A pool cleaner's inner pipe stands in the top of a beating rubber valve, and something has to centre the pipe and stop it from being sucked upward. Heights are from the top of a collar on that pipe.

- Pipe: 29 mm outside. The collar below is 33.6 mm across. A bead 0.8 mm high starts 9.5 mm above the collar; its upper side is a ramp 3 mm long.
- Around it is a cone that narrows upward: radius 23.3 mm at height 0, and 20.3 mm at 9 mm.
- Load: 13 kPa on the valve's 28 mm bore gives 8 N upward, several times a second.
- Suction must pass between pipe and cone.
- Pipe and part go in together through a 48 mm bore, and come out the same way.
- It must go on the pipe without tools. Make 30,000 a year, for chlorinated water.

The part has to spring over a bead and then hold its shape, so I mould it in acetal; chlorinated water is the open question there.

It is a ring with a 29.2 mm bore and a 1.8 mm wall, split by a 2 mm gap. The gap lets it open over the bead and close again on the pipe. It is 9 mm high, which leaves 0.5 mm free under the bead, so it surely snaps home.

Six lugs, 2 mm thick, reach out to the cone and are cut to its slope, so the 8 N push them to the centre. At the top, where the cone is tightest, about 410 mm² stay open between them. Below, a short straight land ends the slope at 45.6 mm across, which clears the 48 mm bore. All of it draws one way, so the mould is a cavity and a flat plate with a core pin.

The part in build123d (millimetres):

```python
"""Locating ring. A split ring, snapped on the inner pipe. Its lugs bear in the cone around it and take the pull of the shut valve, and suction
passes between them"""

from build123d import *

DRAFT = 0.6
CHAMBER_TOP_AT = 205
INNER_R = 14.5
LOCATOR_AT = 213
LOCATOR_H, LOCATOR_T, LOCATOR_GAP, LUGS, LUG_T, LUG_LAND = 9, 1.8, 2, 6, 2, 1.5
CONE_R = 26
CONE_END_AT = 230
CONE_END_R = 17.6


def profile(*corners):
    """A section of (radius, height) corners, to be revolved about z."""
    with BuildSketch(Plane.XZ) as section:
        with BuildLine():
            Polyline(*corners, close=True)
        make_face()
    return section.sketch


def cone_radius(at):
    """The cone's radius at a station along the pipe; the collar's top, height 0, is at LOCATOR_AT."""
    return CONE_R + (CONE_END_R - CONE_R) * (at - CHAMBER_TOP_AT) / (CONE_END_AT - CHAMBER_TOP_AT)


bore, tip = INNER_R + 0.1, cone_radius(LOCATOR_AT + LUG_LAND)
with BuildPart() as ring:
    with BuildSketch():
        with PolarLocations(0, LUGS, 180 / LUGS):
            Rectangle(CONE_R, LUG_T, align=(Align.MIN, Align.CENTER))
        Circle(bore + LOCATOR_T)
    extrude(amount=LOCATOR_H, taper=DRAFT)
    revolve(profile((bore + 0.1, 0), (tip, 0), (tip, LUG_LAND), (cone_radius(LOCATOR_AT + LOCATOR_H), LOCATOR_H),
                    (bore, LOCATOR_H)), Axis.Z, mode=Mode.INTERSECT)
    with BuildSketch():
        Rectangle(CONE_R, LOCATOR_GAP, align=(Align.MIN, Align.CENTER))
    extrude(amount=LOCATOR_H, taper=-DRAFT, mode=Mode.SUBTRACT)

result = ring.part
```
